- Job: the top half of a small indoor quadcopter's cage. It keeps hands and furniture off the rotors and lets air in from above.
- Datum: the seam plane on the lower frame, and the central axis.
- Frame rim: 120 mm outside, flat top 1.2 mm wide. At every 45° a pair of lips stands 2.2 mm up, outer face at radius 58.6 mm, with a gap between the two of 3.8 mm on the diagonals and 4.6 mm at 0, 90, 180 and 270°.
- Screws: four thread-forming 1.4 mm, from below, at radius 58 mm on the diagonals. They reach 3.5 mm above the seam.
- Four soft sleeves, 4.6 mm across, lie radially at 0, 90, 180 and 270°, axis 5.5 mm below the seam, out to radius 58.6 mm. The cage must hold them down.
- Rotors: 40 mm discs centred at radius 33.2 mm on the diagonals, up to 1.4 mm above the seam.
- Height available: 21 mm above the seam.
- Loads: 10 N fingertip, 850 mm drop at 39 g.
- Metallic red look; 200,000 a year.

Air has to come in from above, so this is an open lattice. I dome it to 21 mm above the seam, because a flat grid would sag towards the blades. ABS is light, moulds thin and takes a red coat. All windows run along the axis with 1° of draft, so a two-part mould makes them without slides.

Ribs are 2.5 mm deep and 1.3 to 2.9 mm wide, heaviest on the four main spokes, and three rings of star ribs tie the spokes together. The fingertip load sets the depth. Ribs 1 mm deep would be lighter, but even with the ends held, 10 N on a 14.8 mm length of thin rib would give about 85 MPa, and on the outer star's 25 mm ribs about 125 MPa, where ABS yields near 40 MPa. At 2.5 mm the worst rib sees 20 MPa, or 40 MPa if its ends turn freely; they run on into other ribs and the rim, so it lies between the two. The extra depth is on the underside, and leaves 8 mm above the rotors. It adds about 4.6 g to the 39 g: a drop brings 12 % more energy, and the rotors' 60 g of lift is 1.4 times the weight.

The cage stands on eight tabs, 8 mm wide at the seam. Their 1.1 mm wall leaves 0.3 mm to the frame's lips. On the diagonals, 3.4 mm bosses with 1.1 mm pilots pass between the lips and take the screws. Under each main spoke a narrow finger reaches down through the other gaps and presses 0.15 mm into the sleeve.

The model, in build123d:

```python
"""Upper cage. Z = 0 is where the quadcopter's feet stand, 29 mm below the seam."""

import functools
import math
from build123d import *

RADIUS = 60
HEIGHT = 50
DRAFT = 1
SLOPE = math.tan(math.radians(DRAFT))
JOINT = 29  # seam between frame and cage
RIM_WALL = 1.2
RIM_INNER = RADIUS - RIM_WALL
AXES = (0, 90, 180, 270)
DIAGONALS = (45, 135, 225, 315)
SKIN, CAGE_WALL = 2.5, 1.1  # depth of the lattice, for a 10 N fingertip; wall of the rim and its tabs
HUB_RADIUS, HUB_BORDER, PLINTH_RADIUS, SHOULDER_RADIUS = 10.2, 0.5, 22, 49  # where the dome's curve changes
HUB_Z, PLINTH_Z, SHOULDER_Z = 47.9, 46, 42.4  # its heights there
HUB_STEP = 0.4  # the hub cap's edge stands above the lattice
RING_TOP, RING_FOOT = 34.6, 33.5  # the cage's own rim, above its tabs; the windows are cut down to its foot, clear through the lattice
LATTICE_Z = 44  # the ribs have their widths at this height
HEAVY_SPOKE, LIGHT_SPOKE, STAR_RIB, THIN_RIB = 2.9, 1.7, 1.5, 1.3
SMALL_STAR = (19.5, 12.3)  # radius of its tips on the axes, and of its valleys on the diagonals
THIN_RIB_START = 14.2  # on the small star's side
INNER_STAR = (39.5, 29, 38.5)  # radius on the axes, between, and on the diagonals
OUTER_STAR = (62, 40.8, 57.5)  # its ribs meet the rim beside the heavy spokes
WINDOW_CORNER, RIB_EDGE = 0.55, 0.35
PIP_DIAMETER, PIP_HEIGHT, PIP_DIMPLE = 2, 0.3, 1
TAB_WIDTH, TAB_DRAFT = 8, 10
SEAT_INNER, SEAT_RADIUS = 56.2, 5  # the cage's rounded block over each screw
RIM_SCREW_RADIUS = 58
RIM_BOSS = 3.4
RIM_PILOT_DEPTH = 6.3
FINGER_INNER, FINGER_WIDTH, FINGER_PRESS = 56.6, 1.1, 0.15  # under each heavy spoke: it stands behind the frame's rim and holds a sleeve down
SENSOR_Z = 23.5
SOCKET_FRONT = 58.6
PLAY = 0.2  # between each finger and the frame's wall in front of it, at SOCKET_FRONT
SCREW = 1.4
PILOT = 1.1
SLEEVE_DIAMETER = 4.6
UP = (Align.CENTER, Align.CENTER, Align.MIN)


def polar(radius, angle, across=0):
    """The point at that radius and angle, moved anticlockwise by across."""
    c, s = math.cos(math.radians(angle)), math.sin(math.radians(angle))
    return (radius * c - across * s, radius * s + across * c)


def turned(angles):
    return Locations(*[Rot(Z=angle) for angle in angles])


def drafted(outline, start, end, draft=DRAFT):
    """The outline at height start, drawn up or down to end and narrowing on the way."""
    with BuildPart() as part:
        extrude(outline, amount=abs(end - start), dir=(0, 0, 1), taper=draft)
        if end < start:
            mirror(about=Plane.XY, mode=Mode.REPLACE)
    return Pos(Z=start) * part.part


def spun(*profile):
    """A round solid about Z from (radius, height) corners."""
    with BuildPart() as part:
        with BuildSketch(Plane.XZ):
            Polygon(*profile, align=None)
        revolve(axis=Axis.Z)
    return part.part


def oblong(length, width, corner=0, at=(0, 0)):
    with BuildSketch() as outline, Locations(at):
        if corner:
            RectangleRounded(length, width, corner)
        else:
            Rectangle(length, width)
    return outline.sketch


def pilot_hole(mouth, end):
    """The hole for a screw that comes from below, with its lead-in."""
    return spun((0, mouth), (SCREW / 2, mouth), (PILOT / 2 + 0.02, mouth + 0.3), (PILOT / 2 - 0.02, end), (0, end))


CROWN = (SHOULDER_RADIUS**2 - PLINTH_RADIUS**2) / (2 * (PLINTH_Z - SHOULDER_Z))  # radius of the dome's gentle part


@functools.cache
def dome(depth, rim):
    """The solid dome, lowered by depth, with a skirt of radius rim down to the seam."""
    way = lambda radius: Vector(math.sqrt(CROWN**2 - radius**2), -radius)
    hub, plinth, shoulder = (HUB_RADIUS, HUB_Z - depth), (PLINTH_RADIUS, PLINTH_Z - depth), (SHOULDER_RADIUS, SHOULDER_Z - depth)
    ring = (rim - (RING_TOP - JOINT) * SLOPE, RING_TOP - depth / 2)
    with BuildPart() as part:
        with BuildSketch(Plane.XZ):
            with BuildLine():
                cap = TangentArc((0, HEIGHT - depth), hub if depth else (HUB_RADIUS - HUB_STEP / 4, HUB_Z + HUB_STEP), tangent=(1, 0))
                if not depth:
                    Line(cap @ 1, hub)
                crown = TangentArc(shoulder, plinth, tangent=-way(SHOULDER_RADIUS))
                TangentArc(plinth, hub, tangent=crown % 1)
                TangentArc(shoulder, ring, tangent=way(SHOULDER_RADIUS))
                Polyline(ring, (rim, JOINT), (0, JOINT), (0, HEIGHT - depth))
            make_face()
        revolve(axis=Axis.Z)
    return Rot(Z=45) * part.part


def lattice_windows():
    """An eighth of the 56 openings between the ribs, as they are at the level of the hub's top."""
    narrower = 2 * (HEIGHT - LATTICE_Z) * SLOPE
    ribs = [
        ((0, 0), polar(RADIUS, 0), HEAVY_SPOKE),
        ((0, 0), polar(RADIUS, 45), LIGHT_SPOKE),
        (polar(THIN_RIB_START, 22.5), polar(RADIUS, 22.5), THIN_RIB),
        (polar(SMALL_STAR[0], 0), polar(SMALL_STAR[1], 45), STAR_RIB),
        *[(polar(star[k], 22.5 * k), polar(star[1], 22.5), STAR_RIB) for star in (INNER_STAR, OUTER_STAR) for k in (0, 2)],
    ]
    with BuildSketch() as eighth:
        Circle(RIM_INNER)
        Polygon((0, 0), polar(2 * RADIUS, 0), polar(2 * RADIUS, 45), align=None, mode=Mode.INTERSECT)
        Circle(HUB_RADIUS + HUB_BORDER, mode=Mode.SUBTRACT)
        for start, end, width in ribs:
            middle = (Vector(start) + Vector(end)) / 2
            SlotCenterPoint(middle, end, width - narrower, mode=Mode.SUBTRACT)
        with Locations(polar(SEAT_INNER + SEAT_RADIUS, 45)):
            Circle(SEAT_RADIUS, mode=Mode.SUBTRACT)
        fillet(eighth.vertices(), WINDOW_CORNER)
    return eighth.sketch


@functools.cache
def rim_gaps():
    """The eight slots between the tabs on which the cage stands."""
    half, reach = TAB_WIDTH / 2, 2 * RADIUS
    with BuildPart() as part:
        with BuildSketch(Plane.XY.offset(JOINT)):
            with turned(AXES + DIAGONALS):
                Polygon(polar(SHOULDER_RADIUS, 0, half), polar(reach, 0, half), polar(reach, 45, -half), polar(SHOULDER_RADIUS, 45, -half), align=None)
        extrude(amount=RING_FOOT - JOINT, taper=TAB_DRAFT)
    return part.part


@functools.cache
def cage_room():
    """The room under the cage, less the four bosses, with their pilot holes."""
    with BuildPart() as part:
        add(dome(SKIN, RADIUS - CAGE_WALL))
        with PolarLocations(RIM_SCREW_RADIUS, 4, 45):
            add(spun((0, JOINT), (RIM_BOSS / 2, JOINT), (RIM_BOSS / 2 + 0.15, SHOULDER_Z), (0, SHOULDER_Z)), mode=Mode.SUBTRACT)
            add(pilot_hole(JOINT, JOINT + RIM_PILOT_DEPTH))
    return part.part


@functools.cache
def cage_fingers():
    """A rib under each heavy spoke, which reaches down behind the frame's rim onto the emitter's sleeve."""
    tip, root, face = SENSOR_Z + SLEEVE_DIAMETER / 2 - FINGER_PRESS, FINGER_INNER - 0.3, SOCKET_FRONT - PLAY
    with BuildPart() as finger:
        with BuildSketch(Plane.XZ):
            Polygon((FINGER_INNER, tip), (face - 0.5, tip), (face - 0.04, tip + 1), (face, JOINT), (RIM_INNER + 0.4, JOINT), (RIM_INNER + 0.4, SHOULDER_Z), (root, SHOULDER_Z), align=None)
        extrude(amount=FINGER_WIDTH, both=True)
        add(drafted(oblong(4 * RADIUS, FINGER_WIDTH + 0.2), SHOULDER_Z, tip, 0.6), mode=Mode.INTERSECT)
        add(dome(SKIN / 2, RADIUS - CAGE_WALL / 2) + Pos(Z=tip) * Cylinder(RADIUS, JOINT - tip, align=UP), mode=Mode.INTERSECT)
    return [Rot(Z=angle) * finger.part for angle in AXES]


@functools.cache
def cage_skin():
    """The cage as seen from above, solid: the dome with its windows, rounded ribs and pips."""
    eighth = drafted(lattice_windows(), HEIGHT, RING_FOOT)
    pip_z = PLINTH_Z - (INNER_STAR[0] ** 2 - PLINTH_RADIUS**2) / (2 * CROWN)
    with BuildPart() as skin:
        add(dome(0, RADIUS))
        with turned(AXES):
            add([eighth, eighth.mirror(Plane.XZ)], mode=Mode.SUBTRACT)
        top = [face for face in skin.faces() if face.geom_type not in (GeomType.PLANE, GeomType.CONE)]
        fillet([edge for face in top for edge in face.edges() if edge.geom_type != GeomType.CIRCLE], RIB_EDGE)
        with PolarLocations(INNER_STAR[0], 4), Locations((0, 0, pip_z - 0.3)):
            Cone(PIP_DIAMETER / 2 + 0.1, PIP_DIAMETER / 2 - 0.25, PIP_HEIGHT + 0.3, align=UP)
        with PolarLocations(INNER_STAR[0], 4), Locations((0, 0, pip_z)):
            Cone(PIP_DIMPLE / 2 - 0.2, PIP_DIMPLE / 2, PIP_HEIGHT, align=UP, mode=Mode.SUBTRACT)
    return skin.part


@functools.cache
def make_upper_cage():
    with BuildPart() as cage:
        add(cage_skin())
        add(cage_room(), mode=Mode.SUBTRACT)
        add(rim_gaps(), mode=Mode.SUBTRACT)
        add(cage_fingers())
    return cage.part


result = make_upper_cage()
```
